Each landing lamp of our small quadcopter is a white LED on a circuit board, shining out through a clear lens. Too much of its light is lost sideways inside the shell, and we need a piece between lamp and lens that sends it out. Take the lens's axis and its flat inner face as the datum. The lens has a rim 9.7 mm across and shows through an opening 7.7 mm across. The board lies 2.6 mm behind that face, with the LED on the axis, and the LED and its solder need at least 1 mm of that depth. The space around is free to a radius of 5.5 mm. No load beyond its own weight, dry air, 0 to 40 °C. There are two lamps per craft, so 200,000 a year.

The job is to turn stray light forward in a very flat space. I mould a ring in white polycarbonate, which scatters light well enough to need no plating. It is 9.7 mm across like the lens's rim and 1.4 mm thick, which leaves 1.2 mm for the LED and its solder.

The front is 7.7 mm wide, like the opening ahead of it, and slopes in over 0.5 mm of depth to a 3.2 mm hole over the LED. Outside the slope a flat land 1 mm wide remains, and there the ring is glued to the lens's rim, out of the light. The wall round the hole is still 0.9 mm high, so it fills easily. Nothing is undercut: the mould parts halfway up the rim, and the gate sits on that edge, where the window doesn't show it.

The part in FreeCAD (millimetres):

```python
"""Reflector."""

import FreeCAD as App
import Part
from FreeCAD import Vector

LAMP_D = 7.7


def turned(corners):
    """A profile (radius, z), revolved about z."""
    points = [Vector(r, 0, z) for r, z in corners]
    profile = Part.Face(Part.makePolygon(points + points[:1]))
    return profile.revolve(Vector(0, 0, 0), Vector(0, 0, 1), 360)


# The white funnel between a lamp and its lens
reflector = turned([(1.6, -1.4), (LAMP_D / 2 + 1, -1.4), (LAMP_D / 2 + 1, 0), (LAMP_D / 2, 0), (1.6, -0.5)])

result = reflector
Part.show(result)
```
